Design the housing for a ball screw's thrust bearings. It passes 378 N either way into the motor block.

Datum: the floor of the block's 45 H7 recess, 2 mm deep; stations run forwards.

- Actuator body: 45 H7 bore from 2 to 14 mm, then 40 mm.
- Bearing pair: 22 mm outside, from 9 to 23 mm; the outer rings' bore is 17.5 mm.
- Clamp ring behind them: M26 x 1, from 3 to 9 mm.
- Shaft collar: 14 mm in diameter, from 24 to 38 mm.
- Coupling: 25 mm across, up to 1.5 mm.
- Soft stop ring: 4 mm thick, 26.2 mm across, with a 27 x 1 mm bead at its rear end; free face at 43 mm.
- Block: four M3 threads on a 38 mm circle at 45°, and an air hole at the circle's lowest point, which must stay open to the body.

Quantity: 1,500 a year.

Thrust and alignment decide this part. It is turned from 6061-T6 bar: the nose first, then pilot, bearing seat and thread in one chucking, with the seat within 0.02 mm of the pilot.

The flange, 44.96 x 8 mm, sits 2 mm in the block and 6 mm in the body, so it centres both. The 30 mm nose leaves an air space in the 40 mm bore.

The 22 mm seat is 13.5 mm deep for 14 mm of bearings, so the outer ring stands 0.5 mm proud for the clamp ring to press on. The shoulder's 18.5 mm bore clears the collar and bears on the outer ring only. The thinnest wall on the thrust's way is 1.6 mm, at the thread relief: 378 N on 145 mm² is 2.6 MPa.

The stop ring snaps into a 26 mm seat with a 27.2 mm groove. Eight 3.4 mm holes pierce the flange: four for M3 screws and four between them, so one opens on the air hole in any of the four positions.

The model, in OpenSCAD:

```openscad
/*
Bearing holder.

z runs rearwards from the nose's front end. The brief's datum lies at z = 41.5, and its stations run the other way.
Sizes that end in _X are stations rearwards from the actuator body's front face.
*/

$fn = 96;
eps = 0.01;

STROKE = 200; // working stroke
OVERRUN = 2; // spare at each end, up to the bumpers
FIT = 0.04; // play of a pilot or a plain bearing, off the shaft
LEAD_IN = 0.5;
CLEARANCE_M3 = 3.4; // ISO 273 medium
BODY_L = 326;
END_BORE = 45;
RELIEF_W = 2; // thread reliefs
RELIEF_DEPTH = 0.75;
ROD_COVER_X = 4.5;
LIP_L = 1.5;
SEAL_ROOM = 4;
BUSHING_L = 12;
BUMPER_T = 4;
BUMPER_SEAT = 2.5;
BEAD_H = 0.5; // a bead snaps into a groove at the floor of the seat
BEAD_L = 1;
BEAD_PLAY = 0.2;
REAR_BUMPER_D = 26;
BUSHING_Z = LIP_L + SEAL_ROOM;
BEAD_GROOVE_W = BEAD_L + BEAD_PLAY;
REAR_BEAD_GROOVE_D = REAR_BUMPER_D + 2 * BEAD_H + BEAD_PLAY;
FRONT_BUMPER_X = ROD_COVER_X + BUSHING_Z + BUSHING_L;
PISTON_PILOT = 5;
PISTON_THREAD_L = 22;
NUT_L = 28;
PISTON_X = FRONT_BUMPER_X + BUMPER_T + STROKE + OVERRUN;
NUT_X = PISTON_X + PISTON_PILOT + PISTON_THREAD_L;
SCREW_END_X = 290; // behind the floor of the rear bumper's seat, out of the nut's reach
COLLAR_L = 15;
BEARING_D = 22;
BEARING_W = 7;
HOLDER_D = 30;
HOLDER_BORE = 18.5;
HOLDER_FLANGE_L = 8;
HOLDER_PILOT = 2;
HOLDER_PCD = 38;
HOLDER_MOUTH = 27;
STOPPER_THREAD = 26;
STOPPER_L = 6;
RING_PROUD = 0.5; // outer ring beyond its seat, for the stopper to clamp
BEARING_X = SCREW_END_X + COLLAR_L;
LOCK_X = BEARING_X + 2 * BEARING_W;
REAR_BUMPER_X = NUT_X + NUT_L + OVERRUN;
HOLDER_X = REAR_BUMPER_X + BUMPER_T - BUMPER_SEAT;
HOLDER_L = BODY_L + HOLDER_PILOT - HOLDER_X;
HOLDER_SEAT_END = LOCK_X - RING_PROUD - HOLDER_X;
HOLDER_THREAD_END = LOCK_X + STOPPER_L + RING_PROUD - HOLDER_X;

HOLDER_HOLES = [45, 135, 225, 315]; // angles on the pitch circle
HOLDER_VENTS = [0, 90, 180, 270]; // the lowest lets the air past the bearings

flange_d = END_BORE - FIT;
flange_z = HOLDER_L - HOLDER_FLANGE_L;
seat_z = BEARING_X - HOLDER_X;

// Half the section of the holder, from (diameter, z) points.
module section() {
    outside = [
        [HOLDER_D - 2 * LEAD_IN, 0],
        [HOLDER_D, LEAD_IN],
        [HOLDER_D, flange_z],
        [flange_d - 2 * LEAD_IN, flange_z],
        [flange_d, flange_z + LEAD_IN],
        [flange_d, HOLDER_L - LEAD_IN],
        [flange_d - 2 * LEAD_IN, HOLDER_L]
    ];
    // from the mouth back to the nose
    bore = [
        [HOLDER_MOUTH + 2 * LEAD_IN, HOLDER_L],
        [HOLDER_MOUTH, HOLDER_L - LEAD_IN],
        [HOLDER_MOUTH, HOLDER_THREAD_END],
        [STOPPER_THREAD, HOLDER_THREAD_END],
        [STOPPER_THREAD, HOLDER_SEAT_END + RELIEF_W],
        [STOPPER_THREAD + RELIEF_DEPTH, HOLDER_SEAT_END + RELIEF_W],
        [STOPPER_THREAD + RELIEF_DEPTH, HOLDER_SEAT_END],
        [BEARING_D + 2 * LEAD_IN, HOLDER_SEAT_END],
        [BEARING_D, HOLDER_SEAT_END - LEAD_IN],
        [BEARING_D, seat_z],
        [HOLDER_BORE, seat_z],
        [HOLDER_BORE, BUMPER_SEAT],
        [REAR_BEAD_GROOVE_D, BUMPER_SEAT],
        [REAR_BEAD_GROOVE_D, BUMPER_SEAT - BEAD_GROOVE_W],
        [REAR_BUMPER_D, BUMPER_SEAT - BEAD_GROOVE_W],
        [REAR_BUMPER_D, LEAD_IN],
        [REAR_BUMPER_D + 2 * LEAD_IN, 0]
    ];
    polygon([for (p = concat(outside, bore)) [p[0] / 2, p[1]]]);
}

module holder() {
    difference() {
        rotate_extrude() section();
        for (a = concat(HOLDER_HOLES, HOLDER_VENTS))
            rotate([0, 0, a])
                translate([HOLDER_PCD / 2, 0, flange_z - eps])
                    cylinder(d = CLEARANCE_M3, h = HOLDER_FLANGE_L + 2 * eps);
    }
}

holder();
```
